This is the top half of a round floor robot's case, 200,000 a year, seen and handled indoors; x runs right and y forward from its centre, z up from the floor, in mm. It meets a lower half of radius 87.5 at z = 31, which offers six sockets with 2.9 holes, floors at z = 28, at (±27.6, 71.9), (±74.7, -18.6) and (±31.3, -70.3). It takes a lid of radius 80.3 behind y = 17.8, top at z = 45, with 5 wide hooks of 2.5 jaw at (±62, 13.3, 42.25) and a rear catch 7 wide, gripping at z = 33 and opened with 6 N; a dust box 100 wide from y = -64 to 12.5, which rests at z = 32.4 behind y = -18 and goes on down in front of it to a nozzle near the floor, with lifting ears and cover catches on both sides, out to x = ±53 and down to z = 29.9; a blower under the box's rear, whose gasket, 34 across at (0, -46), meets the box; a cap, the turret, 30.6 square at (0, 41.7), held by two 2.3 screws from below at y = 31.2 and 52.2; a button 9.3 square at (23.7, 52); a 5 x 6 charging jack 47 degrees from x, with its lamp at 52 degrees; and a cell below (62.5, -4), top at z = 23.

The shell is a visible cover with many openings, so I mould it in ABS with a polished cavity. Walls and deck are 1.7 mm, and the sunken tray under the lid is 1.5 mm. Everything is drawn for a straight pull. The two hinge bars would be undercuts, so the core rises through a window below each one to form its underside. The bars are 2.2 mm thick for the 2.5 mm jaws, and cheeks beside them stop the open lid.

Six bosses reach down to z = 28, with 2.1 mm pilot holes for 2.6 mm thread-forming screws driven from below, so no screw shows from above. The dust box drops into a well with 0.4 mm of room all round. At the rear, a keeper 1.2 mm thick ends at z = 33 for the catch. Two ribs reach down to the cell's top and stop it from lifting. The button's hole leaves 0.4 mm on each side, and a notch in the lower edge clears the jack.

The model, in CadQuery:

```python
"""Upper shell."""

from math import atan2, cos, radians, sin, sqrt, tan
import cadquery as cq


def polar(r, angle):
    return (r * cos(radians(angle)), r * sin(radians(angle)))


def both_sides(*spots):
    return [(side * x, y) for x, y in spots for side in (1, -1)]


WALL, SKIN, THIN = 1.7, 1.5, 1.2  # case; lid and its tray; inner parts, wells and ribs
DRAFT = 0.7
TAPER = tan(radians(DRAFT))
BODY_R, RIM_R, DECK_R, BEVEL_R = 87.5, 81.7, 80.3, 78
RIM_Z = 43.5
SHOULDER_Z = 38
DECK_Z = 45
BELLY_Z = 5.5
SPLIT_Z = 31
REVEAL = 0.5
FLOOR_Z, CEILING_Z = BELLY_Z + WALL, DECK_Z - WALL
SEAM_Y, SEAM_GAP, RIM_GAP = 17.8, 0.5, 0.3
NOTCH = [(80, 3.6), (92, -0.9), (92, 6.8), (79.4, 10.6)]  # the mock bumper's ends
SCOOP_R = 15
SCOOP_W = 19
TURRET_AT = (0, 41.7)
TURRET_W = 30.6
TURRET_CORNER = 12.3
SURROUND_W = 35.5
SURROUND_H = 1.2
TURRET_SCREWS, TURRET_SEAT_Z = [(0, 10.5), (0, -10.5)], 41.7
BUTTON_AT = (23.7, 52)
BUTTON_W = 9.3
BUTTON_CORNER = 2.6
BUTTON_GAP = 0.4
CASE_PILOT = 2.1
CASE_BOSS = 5.2
CLEAR = 2.6
BOSS = 4.6
CASE_SCREWS = both_sides(*(polar(77, a) for a in (69, -14, -66)))
CASE_BOSS_Z = 28
TRAY_Z = 37
TRAY_UNDER_Z = TRAY_Z - SKIN
HINGE_X, HINGE_Y, HINGE_Z, HINGE_D, HOOK_W, CHEEK_T = 62, 13.3, 42.25, 2.2, 5, 1.8
CATCH_Z = 33
CATCH_W = 7
POCKET, POCKET_AT, POCKET_Z = (20, 34), (58.5, -14), 28  # for a finger on each side of the dust box
FAN_AT = (0, -46)
BIN_W, BIN_FRONT, BIN_STEP, BIN_REAR, BIN_CORNER, LEDGE = 100, 12.5, -18, -64, 10, 1
BIN_Z, SHELF_Z, BIN_TOP_Z, BIN_GAP, BIN_GUIDE_Z = 10.2, 32.4, 41.8, 0.4, 22
GASKET_D = 34
CELL_AT = (62.5, -4)
CELL_D = 14.4
CELL_RIBS = (-8, 10)
CELL_Z = FLOOR_Z + 1.4 + CELL_D / 2
JACK_ANGLE = 47
JACK = (11.5, 5, 6)
LAMP_ANGLE = 52


def shifted(spot, by):
    return (spot[0] + by[0], spot[1] + by[1])


def along_x(points, x0, x1):
    """A (y, z) polygon, drawn from x0 to x1."""
    return cq.Workplane("YZ", origin=(x0, 0, 0)).polyline(points).close().extrude(x1 - x0)


def boxes(length, width, z0, z1, spots=((0, 0),), corner=0, draft=DRAFT):
    """Rectangles, drawn from z0 to z1 and narrowing by the draft on their way."""
    sketch = cq.Sketch().rect(length, width)
    if corner:
        sketch = sketch.vertices().fillet(corner)
    return (
        cq.Workplane(origin=(0, 0, z0))
        .pushPoints(spots)
        .placeSketch(sketch)
        .extrude(z1 - z0, taper=draft)
    )


def cushion(width, corner, spot, z0, z1, draft=DRAFT):
    """A square with bulging sides and round corners, narrowing by the draft from z0 to z1."""
    bulge = 1.5 * width
    centre = (sqrt(2 * (bulge - corner) ** 2 - width**2) - width) / 2  # of the corner's arc, in x and y
    angle = atan2(centre, centre + width)
    wires = []
    for z, inset in ((z0, 0), (z1, abs(z1 - z0) * tan(radians(draft)))):
        x = (bulge - inset) * cos(angle) - width
        y = (bulge - inset) * sin(angle)
        side = bulge - inset - width
        tip = centre + (corner - inset) / sqrt(2)
        wires.append(
            cq.Workplane(origin=(*spot, z))
            .moveTo(x, -y)
            .threePointArc((side, 0), (x, y))
            .threePointArc((tip, tip), (y, x))
            .threePointArc((0, side), (-y, x))
            .threePointArc((-tip, tip), (-x, y))
            .threePointArc((-side, 0), (-x, -y))
            .threePointArc((-tip, -tip), (-y, -x))
            .threePointArc((0, -side), (y, -x))
            .threePointArc((tip, -tip), (x, -y))
            .close()
            .val()
        )
    return cq.Workplane(obj=cq.Solid.makeLoft(wires, True))


def turned(profile, spots=((0, 0),)):
    """An (r, z) profile, revolved about an upright axis at each spot."""
    solid = cq.Workplane("XZ").polyline(profile).close().revolve(360, (0, 0, 0), (0, 1, 0)).val()
    return cq.Workplane().pushPoints(spots).eachpoint(lambda spot: solid.moved(spot))


def posts(d, z0, z1, spots):
    """Round posts, d across at their free end z1."""
    return turned([(0, z0), (d / 2 + abs(z1 - z0) * TAPER, z0), (d / 2, z1), (0, z1)], spots)


def bores(d, z0, z1, spots, lead=0.25, narrows=0):
    """Pin holes from their mouth z0, which has a lead-in, to z1."""
    step = lead if z1 > z0 else -lead
    mouth = [(d / 2 + lead, z0), (d / 2, z0 + step)] if lead else [(d / 2, z0)]
    return turned([(0, z0), *mouth, (d / 2 - narrows, z1), (0, z1)], spots)


def cored(d, z0, z1, spots):
    """Deep holes, with draft: d across under their mouth z0."""
    return bores(d, z0, z1, spots, narrows=abs(z1 - z0) * tan(radians(0.55)))


def notches(z_end, grow=0):
    """The two rim notches as they run from the seam to z_end; grown by a wall, their backing."""
    return (
        cq.Workplane(origin=(0, 0, z_end))
        .polyline(NOTCH)
        .close()
        .offset2D(grow + (z_end - SPLIT_Z) * TAPER, "intersection")
        .extrude(SPLIT_Z - z_end, taper=DRAFT)
        .mirror("YZ", union=True)
    )


def bin_body(grow, top, bottom):
    """The dust box's stepped body, grown all round, from top to bottom."""
    steps = []
    for rear, end, inset in ((BIN_REAR, SHELF_Z - grow, 0), (BIN_STEP - LEDGE, bottom, LEDGE)):
        lean = grow - inset + (top - BIN_TOP_Z) * TAPER
        steps.append(
            boxes(BIN_W + 2 * lean, BIN_FRONT - rear + 2 * lean, top, end,
                  [(0, (BIN_FRONT + rear) / 2)], BIN_CORNER + lean)
        )
    return steps[0].union(steps[1])


def tray(grow, z0, z1):
    """The recess that the lid lies in, from z0 to z1; grown by a wall, its underside."""
    r = DECK_R + RIM_GAP + grow + (z0 - TRAY_Z) * TAPER
    y = SEAM_Y + SEAM_GAP + grow
    lean = (z0 - z1) * TAPER
    front = along_x([(-BODY_R, z0), (y, z0), (y - lean, z1), (-BODY_R, z1)], -BODY_R, BODY_R)
    return turned([(0, z0), (r, z0), (r - lean, z1), (0, z1)]).intersect(front)


def finger_pockets(grow):
    """The hollows in the tray under the dust box's ears and round its cover's catches; grown by a wall, their undersides."""
    return boxes(POCKET[0] + 2 * grow, POCKET[1] + 2 * grow, TRAY_Z, POCKET_Z - grow, both_sides(POCKET_AT), 3 + grow)


def scoop(grow):
    z = RIM_Z + sqrt(SCOOP_R**2 - (SCOOP_W / 2) ** 2)
    return cq.Workplane(origin=(0, -DECK_R - 1, z)).sphere(SCOOP_R + grow, direct=(1, 0, 0))


def shell_skin():
    return (
        turned([(0, SPLIT_Z), (BODY_R - REVEAL, SPLIT_Z), (BODY_R - REVEAL, SPLIT_Z + REVEAL), (BODY_R, SPLIT_Z + REVEAL),
                (BODY_R - 0.2, SHOULDER_Z), (RIM_R, RIM_Z), (DECK_R + 0.4, RIM_Z), (DECK_R + 0.35, RIM_Z - 0.5),
                (DECK_R - 0.05, RIM_Z - 0.5), (DECK_R - 0.1, RIM_Z), (BEVEL_R, DECK_Z), (0, DECK_Z)])
        .edges(cq.selectors.NearestToPointSelector((0, 0, SHOULDER_Z)))
        .fillet(2)
        .cut(notches(DECK_Z + 1))
    )


def jack_windows():
    """Notches in the shell's lower edge for the charging jack and its lamp."""
    r0, r1 = BODY_R - 3.5, BODY_R + 1
    spots = [((r0 + r1) / 2, 0)]
    jack = boxes(r1 - r0, JACK[1] + 0.6, SPLIT_Z, SPLIT_Z + JACK[2] + 0.4, spots)
    lamp = boxes(r1 - r0, 2, SPLIT_Z, SPLIT_Z + 2, spots)
    return jack.rotate((0, 0, 0), (0, 0, 1), JACK_ANGLE).union(lamp.rotate((0, 0, 0), (0, 0, 1), LAMP_ANGLE))


def make_upper_shell():
    turret_cups = [shifted(spot, TURRET_AT) for spot in TURRET_SCREWS]
    # the room inside
    room = (
        turned([(0, SPLIT_Z), (BODY_R - WALL, SPLIT_Z), (BODY_R - WALL - 0.2, SHOULDER_Z - 0.7), (RIM_R - 0.6, RIM_Z - 1.8),
                (DECK_R - 0.9, RIM_Z - 1.8), (BEVEL_R - 0.6, CEILING_Z), (0, CEILING_Z)])
        .cut(notches(DECK_Z + 1, WALL))
        .cut(tray(SKIN, DECK_Z, TRAY_UNDER_Z))
        .cut(scoop(SKIN))
    )
    shell = shell_skin().cut(room)
    # well of the dust box, open below for its nozzle, with a shelf over the blower
    shell = shell.union(bin_body(BIN_GAP + THIN, TRAY_Z, BIN_GUIDE_Z))
    shell = shell.union(finger_pockets(THIN))
    # ribs that hold the cell down
    shell = shell.union(boxes(10, 1.3, TRAY_UNDER_Z, CELL_Z + CELL_D / 2, [shifted(CELL_AT, (0, y)) for y in CELL_RIBS]))
    shell = shell.cut(tray(0, DECK_Z + 1, TRAY_Z)).cut(scoop(0))
    shell = shell.cut(finger_pockets(0))
    shell = shell.cut(bin_body(BIN_GAP, TRAY_Z, BIN_Z - BIN_GAP).translate((0, 0, BIN_GAP)))
    shell = shell.cut(bores(GASKET_D + 2, SHELF_Z, SHELF_Z - 2, [FAN_AT], 0))

    # hinge bars between cheeks, whose fronts stop the open lid
    half = HINGE_D / 2
    hinges = both_sides((HINGE_X, HINGE_Y))
    cheeks = (
        along_x([(HINGE_Y - 5, TRAY_Z), (HINGE_Y + half + 0.1, TRAY_Z), (HINGE_Y + half, HINGE_Z + half),
                 (HINGE_Y - half - 0.1, HINGE_Z + half)], -BODY_R, BODY_R)
        .edges("|X").edges(">Z").edges(">Y").fillet(half)
        .edges("|X").edges(">Z").edges("<Y").fillet(1)
        .intersect(boxes(HOOK_W + 0.6 + 2 * CHEEK_T, 14, TRAY_Z, RIM_Z, hinges))
        .cut(boxes(HOOK_W + 0.6, 14, RIM_Z, TRAY_Z, hinges, draft=0))
    )
    shell = shell.union(cheeks)
    # the openings under the hinge bars, through which the core forms their undersides
    wedge = [(HINGE_Y - half - 0.4, TRAY_UNDER_Z), (HINGE_Y + half + 0.4, TRAY_UNDER_Z), (HINGE_Y + half, HINGE_Z), (HINGE_Y - half, HINGE_Z)]
    for x in (HINGE_X, -HINGE_X):
        shell = shell.cut(along_x(wedge, x - HOOK_W / 2 - 0.3, x + HOOK_W / 2 + 0.3))
        bar = cq.Workplane("YZ", origin=(x, HINGE_Y, HINGE_Z)).circle(half - 0.02).extrude((HOOK_W + 1.6) / 2, both=True)
        shell = shell.union(bar)

    # window for the lid's catch, and the keeper that it hooks under
    edge = -DECK_R - RIM_GAP
    shell = shell.cut(
        along_x([(edge, TRAY_UNDER_Z), (edge + 3.4, TRAY_UNDER_Z), (edge + 3.5, RIM_Z), (edge - 0.8, RIM_Z)],
                -CATCH_W / 2 - 1, CATCH_W / 2 + 1)
    )
    shell = shell.union(boxes(CATCH_W, THIN, TRAY_UNDER_Z, CATCH_Z, [(0, edge - THIN / 2)]))

    # the turret's surround and screw cups, and the button's hole
    grown = (SURROUND_W - TURRET_W) / 2
    surround = (
        cushion(SURROUND_W, TURRET_CORNER + grown, TURRET_AT, DECK_Z, DECK_Z + SURROUND_H, draft=5)
        .faces(">Z").edges().fillet(0.8)
        .cut(cushion(TURRET_W + 0.5, TURRET_CORNER + 0.25, TURRET_AT, DECK_Z + SURROUND_H, DECK_Z))
    )
    shell = shell.union(surround)
    shell = shell.union(posts(BOSS + 3, CEILING_Z + 0.5, TURRET_SEAT_Z, turret_cups))
    shell = shell.cut(bores(BOSS + 0.4, DECK_Z, TURRET_SEAT_Z + 1.3, turret_cups))
    shell = shell.cut(bores(CLEAR, TURRET_SEAT_Z, DECK_Z, turret_cups, 0))
    shell = shell.cut(cushion(BUTTON_W + 2 * BUTTON_GAP, BUTTON_CORNER + BUTTON_GAP, BUTTON_AT, DECK_Z, CEILING_Z))

    # bosses of the case screws
    for under, ahead in ((CEILING_Z, True), (TRAY_UNDER_Z, False)):
        spots = [spot for spot in CASE_SCREWS if (spot[1] > SEAM_Y) == ahead]
        shell = shell.union(posts(CASE_BOSS, under + 0.1, CASE_BOSS_Z, spots))
        shell = shell.cut(cored(CASE_PILOT, CASE_BOSS_Z, under - 0.1, spots))
    return shell.cut(jack_windows())


result = make_upper_shell()
```
